- Two equal pulleys and a toothed belt keep both spindles of a colour changer turning together.
- Belt: HTD 5M, 550 mm long, 9 mm wide. Spindles 245 mm apart.
- Datum: lower face of a loose steel washer, 22 mm across, that is already on the spindle; z downward.
- Spindle: 5.96 mm, ending at z = 19.5, with a flat 2.5 mm from its axis over this whole length.
- Assembly: the belt already hangs round the spindles when the pulley is pushed on from below.
- The belt needs about 1 mm of side play at each edge.
- Torque: 0.4 N m at most.
- Warm, dry case. 100 a year.

Belt and centres settle the teeth: (550 - 2 × 245) / 5 = 12. At a pitch radius of 9.55 mm, 0.4 N m pulls the belt with 42 N over six teeth, which aluminium stands well.

The pulley has a flange only at its lower end, 23 mm across. The upper end is open, so it slides up into the waiting belt, and the washer then serves as the second flange. The toothed part is 11 mm long for a 9 mm belt.

The open end also suits the machining. Bore, rim, flange and hub are turned, and then a 3 mm cutter enters the grooves from that end; their root radius of 1.56 mm just admits it.

Below the flange, an 18 mm hub takes one M4 set screw onto the spindle's flat, clear of the belt. The whole is 19 mm long and ends 0.5 mm short of the spindle. Tumbling breaks the edges that the belt touches.

The part in OpenSCAD (millimetres):

```openscad
// Spool pulley.

$fn = 96;

LEAD = 0.5;  // lead-in chamfer
BELT_PITCH = 5;
CORD_DEPTH = 0.57;
SPOOL_BELT_W = 9;
BELT_PLAY = 0.5;
SPOOL_TEETH_W = SPOOL_BELT_W + 4 * BELT_PLAY;
// HTD 5M pulley groove: root radius, depth, flare of a flank, tip radius
GROOVE_R = 1.56;
GROOVE_DEPTH = 2.16;
GROOVE_FLARE = 7;
TIP_R = 0.48;
SPOOL_TEETH = 12;
SMALL_SHAFT = 6;
SPOOL_PULLEY_HUB = 18;
SPOOL_PULLEY_L = 19;
SPOOL_PULLEY_SCREW = 15.5;
eps = 0.01;

function polar(r, angle) = r * [cos(angle), sin(angle)];

function arc(centre, r, from, to, steps = 24) =
    [for (i = [0 : steps]) centre + polar(r, from + (to - from) * i / steps)];

function pulley_r(teeth) = teeth * BELT_PITCH / (2 * PI) - CORD_DEPTH;

// The +y side of the groove on +x: half of the root's arc, the flank, the tip's radius and a run out past the rim.
function groove_flank(teeth) =
    let (
        centre = [pulley_r(teeth) - GROOVE_DEPTH + GROOVE_R, 0],
        along = polar(1, GROOVE_FLARE),
        across = polar(1, GROOVE_FLARE + 90),
        foot = centre + across * (GROOVE_R + TIP_R),
        reach = pulley_r(teeth) + 0.01 - TIP_R,
        tip = foot + along * (sqrt(pow(foot * along, 2) - foot * foot + reach * reach) - foot * along),
        tip_angle = atan2(tip[1], tip[0])
    )
    concat(
        arc(centre, GROOVE_R, 180, GROOVE_FLARE + 90),
        arc(tip, TIP_R, GROOVE_FLARE - 90, tip_angle),
        [polar((reach + TIP_R) * 1.1, tip_angle)]
    );

module belt_grooves(teeth, width) {
    side = groove_flank(teeth);
    other_side = [for (i = [len(side) - 1 : -1 : 1]) [side[i][0], -side[i][1]]];
    for (k = [0 : teeth - 1])
        rotate([0, 0, k * 360 / teeth])
            translate([0, 0, -eps])
                linear_extrude(height = width + eps)
                    polygon(concat(side, other_side));
}

// Tapped from +x into the bore.
module set_screw_hole(d, z, reach) {
    translate([0, 0, z])
        rotate([0, 90, 0])
            cylinder(d = d, h = reach + eps);
}

module blank() {
    bore = SMALL_SHAFT / 2;
    hub = SPOOL_PULLEY_HUB / 2;
    r = pulley_r(SPOOL_TEETH);
    flange = round(r) + 2.5;
    rotate_extrude()
        polygon([
            [bore, LEAD],
            [bore + LEAD, 0],
            [r, 0],
            [r, SPOOL_TEETH_W],
            [flange, SPOOL_TEETH_W],
            [flange, SPOOL_TEETH_W + 1],
            [hub, SPOOL_TEETH_W + 1],
            [hub, SPOOL_PULLEY_L - LEAD],
            [hub - LEAD, SPOOL_PULLEY_L],
            [bore + LEAD, SPOOL_PULLEY_L],
            [bore, SPOOL_PULLEY_L - LEAD]
        ]);
}

difference() {
    blank();
    belt_grooves(SPOOL_TEETH, SPOOL_TEETH_W);
    set_screw_hole(4, SPOOL_PULLEY_SCREW, SPOOL_PULLEY_HUB / 2);
}
```
